Two fins, one on each side, let a survey boat stand on the ground and protect its propulsion units. 60 are needed a year. Datum: y aft from the bow tip, z up from the hull's underside, in mm.
- Each fin lies in the same upright plane as the middle of its propulsion unit, which fills y 916 to 1,110 and reaches z -109 between y 990 and 1,065, and z -82 elsewhere.
- Hold that unit at least 15 mm off flat ground, but go no deeper than z -180.
- Stay within y 700 to 1,200.
- Join the 2 mm bottom plate and three 2 mm frames with aft faces at y 745, 884 and 1,200, all of aluminium 5052-H32. Slots in the frames' feet reach z 14.
- Take 320 N upward anywhere on the sole and 80 N sideways.
- Shed weed; survive salt water and stones.

The fin has to pass around a unit in its own plane, so it becomes a plate with a window and a shoe below. I cut it by laser from 4 mm 5052-H32, which welds to the hull.

The sole is at z -130, 21 mm below the unit. The window runs from y 896 to 1,124 and down to z -112, leaving 3 mm under the unit. With 320 N at midspan, the 18 mm deep shoe sees at most 320 x 228/4/216 = 84 MPa.

Sideways, 80 N at midspan gives the shoe at most 80 x 228/4/48 = 95 MPa, and the 76 mm aft leg sees up to 80 x 130/203 = 51 MPa at its root. Corners of 40 mm radius join the shoe to the legs.

The leading edge rakes aft from y 735 to 830 to shed weed. Three 30 mm tabs pass the bottom and rise to z 24. Notches above z 14 interlock with the frames, so side load reaches them as well as the bottom plate.

CAD program (build123d, mm):

```python
"""Skeg."""

from build123d import *

LENGTH = 1200
KEEL_Z = 130
SKIN = 2
ROOT_GAP = 0.2  # at every welded seam
FRAME_Y = 745
MAIN_FLOOR_Y = 884
TAB_L, TAB_H, HALVING = 30, 24, 14  # the fins' tabs pass the bottom and halve into the frames
SKEG_T, SKEG_NOSE, SKEG_SOLE, SKEG_GAP, SKEG_SHOE, SKEG_HAUNCH = 4, 735, (830, 1160), (896, 1124), 18, 40
SKEG_TABS = [(y, TAB_L, TAB_H) for y in (SKEG_NOSE, SKEG_GAP[0] - TAB_L, LENGTH - TAB_L)]
STANDING = (Align.CENTER, Align.MIN)


def fin_tabs(tabs, frames):
    """Side view of a fin's tabs, notched for the frames that cross them; z = 0 is the underside of the hull."""
    with BuildSketch(Plane.YZ) as side:
        for y, length, height in tabs:
            with Locations((y + length / 2, 0)):
                Rectangle(length, height, align=STANDING)
        with Locations(*[(y - SKIN / 2, HALVING) for y in frames]):
            Rectangle(SKIN + ROOT_GAP, TAB_H, align=STANDING, mode=Mode.SUBTRACT)
    return side.sketch


with BuildPart() as skeg:
    with BuildSketch(Plane.YZ) as side:
        Polygon((SKEG_NOSE, 0), (SKEG_SOLE[0], -KEEL_Z), (SKEG_SOLE[1], -KEEL_Z), (LENGTH, 0), align=None)
        fillet(side.vertices().group_by(Axis.Y)[0], 30)
        with Locations((sum(SKEG_GAP) / 2, 0)):
            RectangleRounded(SKEG_GAP[1] - SKEG_GAP[0], 2 * (KEEL_Z - SKEG_SHOE), SKEG_HAUNCH, mode=Mode.SUBTRACT)
    extrude(amount=SKEG_T / 2, both=True)
    extrude(fin_tabs(SKEG_TABS, (FRAME_Y, MAIN_FLOOR_Y, LENGTH)), amount=SKEG_T / 2, both=True)

result = skeg.part
```
